Live and neutral each need one of these in an IEC 60320 C14 inlet, which makes 400,000 a year.

Measure from the floor of the inlet's recess. In front of it the standard wants a blade 4 wide and 2 thick, 12 long, that enters the socket easily. Behind it the plastic has a slot 3 x 2 and 4.5 deep, open at the back. Against the slot's rear end lies a copper tag 0.8 thick with a hole 2.44 x 2.04, and the pin has to hold it for good with a low resistance.

The current is 10 A, continuous. Cords are pushed in and pulled out over the years, and the pin may not shift either way. Room air, no wet.

All three widths can be cut from one flat strip, so the pin is blanked from 2 mm brass C260, tumbled, and plated with 3 µm of nickel for the sliding contact.

The 4 mm blade drops to a shank 3.04 wide. That leaves shoulders of about 0.5 on the recess floor, which take the push of the plug, and 0.04 of press fit in the slot.

Behind the slot a spigot 2.4 wide passes through the tag. Its end is staked to a head 3.4 wide and 0.7 high. The head clamps the tag and keeps the pin from being drawn out with the cord. If the shank ended level with the plastic, both at 4.5, the plastic could take the clamping force. It creeps, and a joint that carries 10 A would then slacken and heat. So the shank is 4.6 long and stands 0.1 out of its slot: the tag is squeezed between the head and the shank's own shoulders, 0.32 wide on each side. Brass is soft enough to be upset this way.

That leaves 0.1 between tag and plastic, and the pin could slide that far when a cord is drawn out, for the press fit slackens too as the plastic creeps. So the shank also has a barb 0.1 high on each of its two cut edges, midway along the slot, sloped to the rear and square to the front. It goes in from the front and then bites into the slot's wall. The barbs are blanked with the rest.

The spigot is the smallest section: 2.4 x 2 = 4.8 mm², so 10 A is 2.1 A/mm². Over its last 1.5 mm the blade tapers to 2.4 wide as a lead-in.

The part in OpenSCAD (millimetres):

```openscad
// Mains pin.

$fn = 96;

PIN_W = 4;
PIN_T = 2;
PIN_SHANK = 3;
PIN_GRIP = 4.5;
SPIGOT = 2.4;
PIN_HEAD = [3.4, 0.7];
TAG_T = 0.8;
PROUD = 0.1;  // the shank stands out of its slot, so that the tag is gripped between brass and brass
BARB = [0.1, 0.5];  // height, length
MAINS_L = 12;

length = MAINS_L;
staked = true;

a = PIN_W / 2;
b = PIN_SHANK / 2 + 0.02;
c = SPIGOT / 2;
head = PIN_HEAD[0] / 2;
shank = -PIN_GRIP - PROUD;
z = shank - TAG_T;
end = staked
    ? [[c, z], [head, z], [head, z - PIN_HEAD[1]]]
    : [[c, z - PIN_HEAD[1] * head / c]];
barb = [
    [b, -PIN_GRIP / 2],
    [b + BARB[0], -PIN_GRIP / 2],
    [b, -PIN_GRIP / 2 - BARB[1]]
];  // square to the front
half = concat(
    [[a - 0.8, length], [a, length - 1.5], [a, 0], [b, 0]],
    barb,
    [[b, shank], [c, shank]],
    end
);

module pin() {
    rotate([90, 0, 0])
        linear_extrude(height = PIN_T, center = true)
            polygon(concat(
                half,
                [for (i = [len(half) - 1 : -1 : 0]) [-half[i][0], half[i][1]]]
            ));
}

pin();
```
